In a bed-top exercise machine, one part ties the end of an aluminium rail to a plastic tray and carries the electrics beside it. x is from the rail's centreline, y along it, z from the bed.

- Rail: underside at z = 12, from y = 166; M4 threads at (±35, 178) and (±35, 200)
- Tray: pads at z = 8, at (±108, 76) and (±75, 168), screwed from below with M4; its floor lies at z = 6
- Control board: holes 54 x 80, centred at (−89, 118)
- Power supply: holes 44.5 x 70, centred at (88, 120); undersides of both boards at z = 20
- Fuse holders: one M3 screw each at (42.5, 92) and (55.5, 92)
- Protective earth connection at (26, 76)
- Load: up to 200 N down through the rail
- Indoors, occasional spills
- 1,500 needed yearly

Rail and pads leave exactly 4 mm, and everything mounts on one level, so a flat plate does the whole job. I cut it by laser from 4 mm S235: no tooling, and the hole pattern can follow the boards. Zinc plating protects it, and steel gives the earth stud a sound conductor.

The rail's load crosses 40 mm from its screws to the rear pads. With 100 N a side on the 50 mm of plate behind the middle window, that is 100 x 40 / 133 = 30 MPa.

Only 2 mm lie between plate and tray floor, so the four rail screws are countersunk from below, 9 mm across. The pad and fuse holes are tapped in the plate itself. Holes of 4.2 mm take pressed-in standoffs for both boards.

The outline narrows to 92 mm under the rail and widens to 244 mm under the boards. Three windows, one of 62 x 70 and two of 40 x 54 mm, take out about 270 g.

CAD program (CadQuery, mm):

```python
"""Foot chassis. Its underside is z = 0 here, which lies 8 mm above the bed; x and y are the machine's."""

import cadquery as cq

SIDES = (-1, 1)  # left and right, seen from the foot end
FOOT_PADS = [(108, 76), (75, 168)]
RAIL_SEAT_X = 35
FOOT_SEATS = (178, 200)
CHASSIS_T = 4
CHASSIS_SINK = 9
BOARD_AT = (-89, 118)
BOARD_HOLES = (54, 80)
SUPPLY_AT, SUPPLY_HOLES = (88, 120), (44.5, 70)  # 3 x 2 inch open frame
EARTH_AT, FUSES_AT = (26, 76), [(42.5, 92), (55.5, 92)]


def pairs(points):
    """Each point on the left and on the right."""
    return [(side * p[0], *p[1:]) for p in points for side in SIDES]


def whole(half):
    """A symmetric outline from its right half, which runs anticlockwise."""
    return [*half, *[(-x, y, r) for x, y, r in reversed(half) if x]]


RAIL_SCREW_CLEAR = 4.5
FOOT_SINKS = pairs([(RAIL_SEAT_X, y) for y in FOOT_SEATS])


def grid(middle, size):
    return [(middle[0] + a * size[0] / 2, middle[1] + b * size[1] / 2) for a in SIDES for b in SIDES]


STANDOFFS = grid(BOARD_AT, BOARD_HOLES) + grid(SUPPLY_AT, SUPPLY_HOLES)
FOOT_CHASSIS_PLAN = whole([(122, 68, 5), (122, 176, 8), (46, 176, 3), (46, 208, 5)])
FOOT_CHASSIS_HOLES = [*[(*p, 4.2) for p in STANDOFFS], (*EARTH_AT, 4)]
FOOT_CHASSIS_TAPS = [*[(*p, 4) for p in pairs(FOOT_PADS)], *[(*p, 3) for p in FUSES_AT]]
FOOT_WINDOWS = [(0, 122, 62, 70), *pairs([(89, 120, 40, 54)])]  # x, y, width, length

chassis = cq.Workplane("XY").polyline([(x, y) for x, y, r in FOOT_CHASSIS_PLAN]).close().extrude(CHASSIS_T)
for x, y, r in FOOT_CHASSIS_PLAN:
    chassis = chassis.edges(cq.selectors.NearestToPointSelector((x, y, CHASSIS_T / 2))).fillet(r)

for x, y, d in FOOT_CHASSIS_HOLES + FOOT_CHASSIS_TAPS:
    chassis = chassis.faces(">Z").workplane(origin=(0, 0, 0)).pushPoints([(x, y)]).hole(d)

for x, y, width, length in FOOT_WINDOWS:
    window = (
        cq.Workplane("XY", origin=(x, y, 0))
        .rect(width, length)
        .extrude(CHASSIS_T)
        .edges("|Z")
        .fillet(8)
    )
    chassis = chassis.cut(window)

# the workplane looks down from the underside, so its y runs backwards
chassis = (
    chassis.faces("<Z")
    .workplane(origin=(0, 0, 0))
    .pushPoints([(x, -y) for x, y in FOOT_SINKS])
    .cskHole(RAIL_SCREW_CLEAR, CHASSIS_SINK, 90)  # ISO 10642 M4
)

result = chassis
```
